Fan air leaves a round floor robot through a notch in its side wall, and this part fills the notch. Measure from the body's axis, and z from the floor.

- Wall: outer radius 115 mm at z 44, 1.8 mm thick, leaning in by 1° toward the floor.
- Notch: open at the top, z 44, where it is 36.3 mm wide; bottom at z 10; sides close in by 0.6° each.
- Behind it a duct 22 mm wide, with 1.6 mm walls, ends at radius 112.5. Its walls stand up to z 21, and from radius 100 on it has no roof, so its air reaches the whole notch. Beside the duct the wall's inner face is free.
- The upper housing closes the notch at z 44. Its tab, 8 mm wide, reaches down to z 41.5 behind the middle of the part, with its outer face at radius 113.
- Flow 2.4 litres a second; at least 400 mm² open. Nothing thicker than 3 mm may get in.
- It must not pull out, and should go in without tools.
- 200,000 pieces a year, dry indoor use.

The part slides down into the notch and the upper housing traps it, so it needs no screw. A flange on each side, 1.2 mm thick, lies behind the wall and stops it from being pulled out. The duct's end keeps its lower part from being pushed in, and the upper housing's tab does the same for its top. The plate follows the wall's curve, lean and 1.8 mm thickness, and is 36 mm wide at the top, which leaves 0.15 mm a side.

There are sixteen upright slots of 13 x 2.5 mm in two rows. Each opens 31 mm², so together they give 500 mm², and the air leaves at 2.4 l/s / 500 mm² = 4.8 m/s. The bars between them are 1.2 mm wide.

It is moulded in ABS and drawn along the radius. All slots run parallel to that direction, so a plain two-part mould forms the slots and the flanges.

The part in CadQuery (millimetres):

```python
"""Exhaust grille. Its x runs out from the body's axis. Flanges behind the chassis wall keep it in its notch."""

import math
import cadquery as cq

SIDES = (1, -1)  # left, right
WALL = 1.8  # shells
DRAFT = 1
FINE_DRAFT = 0.6  # ribs, bores and cores
BODY_R = 115
WAIST_Z = 44  # seam between chassis and top shell
GRILLE_W = 36
GRILLE_Z = 10
GRILLE_SLOT, GRILLE_PITCH, GRILLE_SLOTS, GRILLE_ROWS = (13, 2.5), 3.7, 8, (18.2, 33.8)

high = WAIST_Z - GRILLE_Z


def ring(outer, inner):
    """A conical wall with these radii at the waist, narrowing downward. Its seam is at -x, away from the grille."""
    drop = high * math.tan(math.radians(DRAFT))
    return (
        cq.Workplane("XZ")
        .polyline([(-outer, WAIST_Z), (-inner, WAIST_Z), (drop - inner, GRILLE_Z), (drop - outer, GRILLE_Z)])
        .close()
        .revolve(360, (0, 0), (0, 1))
    )


half = GRILLE_W / 2
low_half = half - high * math.tan(math.radians(FINE_DRAFT))

notch = (
    cq.Workplane("YZ", origin=(100, 0, 0))
    .polyline([(-half, WAIST_Z), (-low_half, GRILLE_Z), (low_half, GRILLE_Z), (half, WAIST_Z)])
    .close()
    .extrude(20)
)
flanges = (
    cq.Workplane("XY", origin=(110, 0, GRILLE_Z))
    .pushPoints([(0, s * (half + 0.25)) for s in SIDES])
    .rect(20, 4.5)
    .extrude(high)
)
slots = (
    cq.Workplane("YZ", origin=(100, 0, 0))
    .pushPoints([((i - (GRILLE_SLOTS - 1) / 2) * GRILLE_PITCH, z) for z in GRILLE_ROWS for i in range(GRILLE_SLOTS)])
    .slot2D(*GRILLE_SLOT, angle=90)
    .extrude(20)
)

result = (
    ring(BODY_R, BODY_R - WALL)
    .intersect(notch)
    .union(ring(BODY_R - WALL, BODY_R - WALL - 1.2).intersect(flanges))
    .cut(slots)
)
```
